A drone's propeller lifts with up to 750 N on a rotating aluminium hub bored 26 mm, and this part must take that lift down through two 6005 bearings to a KM4 locknut (M20 x 1) whose washer has an inner tab 4 mm wide. From the motor plate's top, the bearings lie at 14 to 26 and 72 to 84 mm, the hub's bore runs from 84 to 124 with a 35 mm recess above it, and the propeller, with a 12 mm centring hole, sits at 143. A spacer bored 25.2 mm parts the bearings' inner rings, and a thrust ring 6 mm thick lies between the lower one and the nut's washer. The nut squeezes the stack with about 9 kN, torque goes from hub to propeller without passing through this part, and the bearings are already in their housing when it is pushed in from above; 20 are needed a year.

The lift arrives from above, so the shaft gets a 34 mm head, 6 mm thick, that the hub pulls against. I turn it from 42CrMo4 and grind the seats: 25.006 mm for the bearings and 26.06 mm for a press fit in the hub. An 11.95 mm pilot on top enters the propeller by 12 mm.

Between the bearings the shaft is 24 mm. It has to go in through the upper bearing, and this way only the short lower seat is forced through.

The lower seat ends 1 mm inside the bearing, so the nut's force goes into the ring and not onto a shoulder. Below come an 18.4 mm relief, the thread and a 4 mm keyway for the washer's tab. A 12 mm blind bore, 94 mm deep, saves mass. The relief then has 153 mm², and 9 kN with the lift gives 64 MPa.

The model, in build123d:

```python
"""Rotor shaft."""

from build123d import *

EDGE_BREAK = 0.5
TOWER_TOP = 84
BEARING_BORE = 25
BEARING_W = 12
JOURNAL_D = BEARING_BORE + 0.006
BEARING_Z = (14, TOWER_TOP - BEARING_W)
BELL_TOP = 143
BELL_BORE = 26
SHAFT_FIT, SHAFT_HEAD_D, SHAFT_HEAD_T, SHAFT_HEAD_Z, SHAFT_END, SHAFT_BORE, SHAFT_BORE_DEPTH = 0.06, 34, 6, 124, -2, 12, 94
SHAFT_THREAD = 20
SHAFT_RELIEF = 3
SHAFT_RELIEF_D = 18.4
KEYWAY_W = 4
KEYWAY_FLOOR = 8.2
KEYWAY_END = 9
SHAFT_WAIST_D, SHAFT_WAIST, SHAFT_WAIST_RAMP = 24, (32, 68), 2  # passes freely through the upper bearing
SHAFT_SHOULDER = BEARING_Z[0] + 1
PILOT_D = 12
PILOT_H = 12


def drill(bores):
    """Drilled and tapped holes in the open part."""
    bores = list(bores)
    for cuts in ([(bore, bore.d, bore.depth) for bore in bores], [(bore, bore.thread, bore.thread_depth) for bore in bores if bore.thread]):
        if cuts:
            add([Solid.make_cylinder(d / 2, depth, Plane(bore.at, z_dir=bore.along)) for bore, d, depth in cuts], mode=Mode.SUBTRACT)


def broken(points, corners):
    """The profile with a chamfer at each of the numbered corners."""
    out = []
    for k, point in enumerate(points):
        here = Vector(point)
        sides = (Vector(points[k - 1]), Vector(points[(k + 1) % len(points)]))
        out += [tuple(here + (side - here).normalized() * EDGE_BREAK)[:2] for side in sides] if k in corners else [point]
    return out


def turned_part(profile, bores=()):
    """A half section of radius and height, revolved, and its drilled holes."""
    with BuildPart() as part:
        with BuildSketch(Plane.XZ):
            Polygon(*profile, align=None)
        revolve(axis=Axis.Z)
        drill(bores)
    return part.part


SHAFT_HEAD_TOP = SHAFT_HEAD_Z + SHAFT_HEAD_T
SHAFT_PROFILE = broken([(SHAFT_BORE / 2, SHAFT_END), (SHAFT_THREAD / 2, SHAFT_END), (SHAFT_THREAD / 2, SHAFT_SHOULDER - SHAFT_RELIEF),
                        (SHAFT_RELIEF_D / 2, SHAFT_SHOULDER - SHAFT_RELIEF), (SHAFT_RELIEF_D / 2, SHAFT_SHOULDER),
                        (JOURNAL_D / 2, SHAFT_SHOULDER), (JOURNAL_D / 2, SHAFT_WAIST[0] - SHAFT_WAIST_RAMP), (SHAFT_WAIST_D / 2, SHAFT_WAIST[0]),
                        (SHAFT_WAIST_D / 2, SHAFT_WAIST[1]), (JOURNAL_D / 2, SHAFT_WAIST[1] + SHAFT_WAIST_RAMP), (JOURNAL_D / 2, TOWER_TOP + 1),
                        ((BELL_BORE + SHAFT_FIT) / 2, TOWER_TOP + 3), ((BELL_BORE + SHAFT_FIT) / 2, SHAFT_HEAD_Z), (SHAFT_HEAD_D / 2, SHAFT_HEAD_Z),
                        (SHAFT_HEAD_D / 2, SHAFT_HEAD_TOP), (PILOT_D / 2 - 0.025, SHAFT_HEAD_TOP), (PILOT_D / 2 - 0.025, BELL_TOP + PILOT_H),
                        (0, BELL_TOP + PILOT_H), (0, SHAFT_END + SHAFT_BORE_DEPTH), (SHAFT_BORE / 2, SHAFT_END + SHAFT_BORE_DEPTH)], (0, 1, 5, 16))

with BuildPart() as shaft:
    add(turned_part(SHAFT_PROFILE))
    with BuildSketch(Plane.YZ.offset(KEYWAY_FLOOR)):
        SlotCenterPoint((0, SHAFT_END), (0, KEYWAY_END), KEYWAY_W)
    extrude(amount=KEYWAY_W, mode=Mode.SUBTRACT)

result = shaft.part
```
